A loose dust shield covers the rod hole in a brake chamber's floor. We need something to keep it there without pinching it, 100,000 a year.

Heights are from the flat floor inside the chamber. In the middle the floor rises as a 45° cone, 5 mm high, with its foot at radius 36.2. The shield lies on top: 47 mm across, 2 mm thick, free to slide 4.7 mm any way as the rod tilts. The rod is 15.9 mm across and reaches up to 4.3 mm off centre at this height.

A return spring, 78 mm inside and 86 mm outside, pushes toward the floor here with 133 to 241 N and has to be kept central. At full stroke the rod's 36 mm head comes down to 13 mm above the floor. Fixed stud heads begin at radius 50.8. Damp, salty air gets in.

The spring can hold this part down, so it needs no fastening. A flat flange, 90 mm across, lies on the floor under the whole coil. The spring's force goes straight through it into the floor, and none reaches the shield.

Inside the flange a 45° cone follows the floor's own cone with 0.5 mm of play, which locates the part. The spring's round 4 mm wire can shift 3.3 mm before the cone stops it, so the coil stays near the centre, still bears on the flange and keeps 4 mm clear of the stud heads. The top is 8.2 mm high. That leaves 0.6 mm above the shield and stays below the rod's head at full stroke. The 26 mm hole clears the tilted rod, which needs 24.5 mm.

With so little load, 0.6 mm sheet is enough. DX51D galvanised strip is blanked, drawn, trimmed and pierced, and comes with its protection against damp.

CAD program (OpenSCAD, mm):

```openscad
// Shield retainer. z = 0 is the flat floor, and heights above it run toward -z.

$fn = 96;

HOUSING_T = 4;
SEAT_R = 34.5;
SEAT_TOP_R = 29.5;
SEAT_H = 5;
ROD_HOLE = 26;  // lets the rod swing with the brake lever
SHIELD_T = 2;
SHIELD_PLAY = 0.6;
RETAINER_T = 0.6;
RETAINER_R = 45;
RETAINER_BEND = 2;
RETAINER_PLAY = 0.5;
RETAINER_H = SEAT_H + SHIELD_T + SHIELD_PLAY + RETAINER_T;

slope = atan2(SEAT_H, SEAT_R - SEAT_TOP_R);
foot = SEAT_R + (HOUSING_T + RETAINER_T) * tan(slope / 2) + RETAINER_PLAY;
top = foot - (RETAINER_H - RETAINER_T) / tan(slope);

// each bend has its two skins concentric
outer_bend = RETAINER_BEND + RETAINER_T;
top_centre = [top - outer_bend * tan(slope / 2), outer_bend - RETAINER_H];
foot_centre = [foot + RETAINER_BEND * tan(slope / 2), -outer_bend];

function arc(centre, r, from, to) =
    let (steps = ceil($fn * abs(to - from) / 360))
    [for (i = [0 : steps])
        let (a = from + (to - from) * i / steps)
        centre + r * [cos(a), sin(a)]];

module retainer() {
    rotate_extrude($fn = 360)
        polygon(concat(
            [[ROD_HOLE / 2, -RETAINER_H]],
            arc(top_centre, outer_bend, -90, slope - 90),
            arc(foot_centre, RETAINER_BEND, slope + 90, 90),
            [[RETAINER_R, -RETAINER_T], [RETAINER_R, 0]],
            arc(foot_centre, outer_bend, 90, slope + 90),
            arc(top_centre, RETAINER_BEND, slope - 90, -90),
            [[ROD_HOLE / 2, RETAINER_T - RETAINER_H]]
        ));
}

retainer();
```
